Middle link of a robot finger, between the knuckle and the fingertip; the thumb uses it too. Ten a year.
- Datum: the knuckle's pin. The next joint's pin is parallel to it, 42 mm further on.
- Knuckle: a fork with a 6.2 mm slot, 8.5 mm deep from the pin, and a 3 mm pin fixed in it. Its lugs are 10 mm thick and end square, 5 mm beyond the pin.
- Fingertip: a tongue 6 wide and 10 thick, rounded 5 mm round a 3 mm pin on which it turns.
- Both joints bend from 0 to 85 degrees.
- An air chamber, 12 mm wide, is bonded on the back over each joint, 5 mm from the pin.
- Fingers stand 18 mm apart and mustn't touch.
- Load: 0.27 N m a joint, and knocks against furniture.

The link needs a tongue at one end and a fork at the other. It is milled from 6061, 15 mm wide and 10 thick: 3 mm clear of the next finger, and flat on the back where the chambers are bonded.

The tongue is 6 mm wide, and its hole is 3.1 so that it turns on the knuckle's fixed pin. The full width begins 7.5 mm from that pin. The knuckle's square corners swing at a radius of 7.07, so they pass at every angle.

At the far end a 6.2 mm slot takes the fingertip. It goes 8.5 mm past the pin, where the tip needs 5; the rest is room for a 4 mm cutter's corner radius. The pin is pressed into a 2.98 hole and is 14 long in the 15 mm width, so its ends stay below the surface.

Tumbled edges and black anodising suit a piece that touches things.

CAD program (FreeCAD, mm):

```python
"""Phalanx."""

import FreeCAD as App
import Part
from FreeCAD import Vector

PRESS = 0.02
RUNNING = 0.1  # play of a drilled hole round a pin
X = Vector(1, 0, 0)

FINGER = (15, 10)
TONGUE = 6
KNUCKLE = 7.5
PHALANX = 42
FINGER_PIN = 3
SLOT = TONGUE / 2 + 0.1
SLOT_DEPTH = 8.5


def round_top(block, top, across, radius):
    """Rounds the two top edges of a block that lie to either side of its middle."""
    edges = [e for e in block.Edges
             if abs(e.CenterOfMass.z - top) < 1e-4 and abs(e.CenterOfMass.dot(across)) > 1e-4]
    return block.makeFillet(radius, edges)


def finger_root(length):
    """A link along -z from its pin, with its back toward +y and the tongue that goes into the fork before it."""
    width, thickness = FINGER
    tongue = Part.makeBox(TONGUE, thickness, length + thickness / 2, Vector(-TONGUE / 2, -thickness / 2, -length))
    tongue = round_top(tongue, thickness / 2, Vector(0, 1, 0), 4.9)
    body = Part.makeBox(width, thickness, length - KNUCKLE, Vector(-width / 2, -thickness / 2, -length))
    pin_hole = Part.makeCylinder((FINGER_PIN + RUNNING) / 2, TONGUE, Vector(-TONGUE / 2, 0, 0), X)
    return tongue.fuse(body).removeSplitter().cut(pin_hole)


width, thickness = FINGER
link = finger_root(PHALANX + thickness / 2)

slot = Part.makeBox(2 * SLOT, 2 * thickness, SLOT_DEPTH + 20, Vector(-SLOT, -thickness, -PHALANX - 20))
slot = round_top(slot, SLOT_DEPTH - PHALANX, X, 2.1)
link = link.cut(slot)

pin_hole = Part.makeCylinder((FINGER_PIN - PRESS) / 2, width, Vector(-width / 2, 0, -PHALANX), X)
link = link.cut(pin_hole)

result = link.removeSplitter()
Part.show(result)
```
